We need the hidden ballast of a desk lamp, 1,500 a year. Heights are from the table.

- The rest of the lamp weighs 1.5 kg and pulls up to 2.5 N m toward the edge of a foot of 83.5 mm radius. The whole lamp's centre of mass is about 95 mm up. It must stand on a 6 degree slope.
- The piece fills heights 4 to 75. The cover's inside radius is 82 at height 16, 76 to 81 at 23, 65 at 33, 56 at 42 and 45 at 66. Its flat crown, 29 mm across, rests on this piece at 75.
- A 13 mm stud passes through. Its nut, 21 mm over the corners, pulls with 6 kN on a face at height 26, from below.
- A 4 mm dowel, 14 long, points at the axis at height 45.
- A connection box, 36 x 24 x 11 mm, hangs from height 16 by an M4 screw 45 mm out. The cord reaches it from the side.
- A bottom plate takes three M4 screws on a 147 mm circle.

Mass low down is what counts, so this is grey iron, about 360 cm³ or 2.6 kg. The lamp then weighs 4.1 kg and tips at 4.1 x 9.81 x 0.0835 = 3.4 N m. On the slope the load is 2.5 + 0.4 = 2.9 N m.

It is sand cast in one piece without a core. A disc 160 mm across carries a conical mound and a post that narrows to a 28 mm pad under the crown. The draft is 2 degrees. Foot and top carry 2 mm of stock and are turned flat.

A channel 29 mm wide, open below, takes box and cord. It cuts through the disc's full height, so a roof up to height 22 bridges it out to the rim. A 26 mm pocket gives the nut its flat seat. The stud's hole is 13.2 mm, and the dowel's hole enters from the side of the post. The iron is painted against rust.

CAD program (CadQuery, mm):

```python
"""Weight."""

from math import radians, tan
import cadquery as cq

crown_z = 75
nipple_hole = 13.2
dowel_d = 4
key_z = 45
felt_t = 3
cover_t = 1
cover_screws = 3
screw_circle = 147
screw_d = 4
weight_d, disc_top, post_d, pad_d, nut_seat_d, seat_z = 160, 16, 38, 28, 26, 26
channel_w, roof_w, roof_at, roof_top = 29, 63, 7, 22  # the wide roof makes up about a quarter of the channel's weight
mound_d, mound_h = 136, 27
weight_draft, weight_fillet, weight_stock = 2, 3, 2
foot_z = felt_t + cover_t
box_at = 45


def turned(*points):
    """A round piece from the corners of its half section, as radius and height."""
    return cq.Workplane("XZ").polyline(points).close().revolve(360, (0, 0, 0), (0, 1, 0))


def weight_casting():  # a solid disc, mound and post, with a roofed channel for the cord and stock on foot and top
    outer, lean, foot, top = weight_d / 2, tan(radians(weight_draft)), foot_z - weight_stock, crown_z + weight_stock
    roof = (
        cq.Workplane("XY", origin=(roof_at + outer, 0, disc_top))
        .slot2D(weight_d + roof_w, roof_w)
        .extrude(roof_top - disc_top, taper=5 * weight_draft)
    )
    disc = cq.Workplane("XY", origin=(0, 0, foot)).circle(2 * weight_d).extrude(disc_top - foot)
    post = turned((0, roof_top), (post_d / 2, roof_top), (pad_d / 2, top), (0, top))
    mound = turned((0, disc_top), (mound_d / 2, disc_top), (0, disc_top + mound_h))
    envelope = turned(
        (0, foot),
        (outer - (disc_top - foot) * lean, foot),
        (outer, disc_top),
        (outer - 2 * (top - disc_top) * lean, top),
        (0, top),
    )
    channel = (
        cq.Workplane("XY", origin=(outer, 0, foot))
        .slot2D(weight_d + channel_w, channel_w)
        .extrude(disc_top - foot, taper=weight_draft)
        .faces(">Z")
        .edges()
        .fillet(2)
    )
    roof_foot = cq.selectors.BoxSelector(
        (-outer, -roof_w, disc_top - 1), (2 * weight_d, roof_w, disc_top + 1), boundingbox=True
    )
    return (
        disc.union(roof)
        .union(post)
        .edges(roof_foot)
        .fillet(weight_fillet)
        .union(mound)
        .edges(cq.selectors.NearestToPointSelector((0, 0, disc_top + mound_h)))  # where the mound meets the post
        .fillet(weight_fillet)
        .intersect(envelope)
        .cut(channel)
    )


machined = cq.Workplane("XY", origin=(0, 0, foot_z)).box(
    2 * weight_d, 2 * weight_d, crown_z - foot_z, centered=(True, True, False)
)
nut_seat = cq.Workplane("XY").circle(nut_seat_d / 2).extrude(seat_z)
nipple = cq.Workplane("XY").circle(nipple_hole / 2).extrude(crown_z + 1)
screws = (
    cq.Workplane("XY")
    .polarArray(screw_circle / 2, 180 / cover_screws, 360, cover_screws)
    .circle(screw_d / 2)
    .extrude(crown_z)
)
box_screw = cq.Workplane("XY").center(box_at, 0).circle(screw_d / 2).extrude(crown_z)
dowel = cq.Workplane("YZ", origin=(0, 0, key_z)).circle(dowel_d / 2).extrude(-post_d)

weight = (
    weight_casting()
    .intersect(machined)
    .cut(nut_seat)
    .cut(nipple)
    .cut(screws)
    .cut(box_screw)
    .cut(dowel)
)

result = weight
```
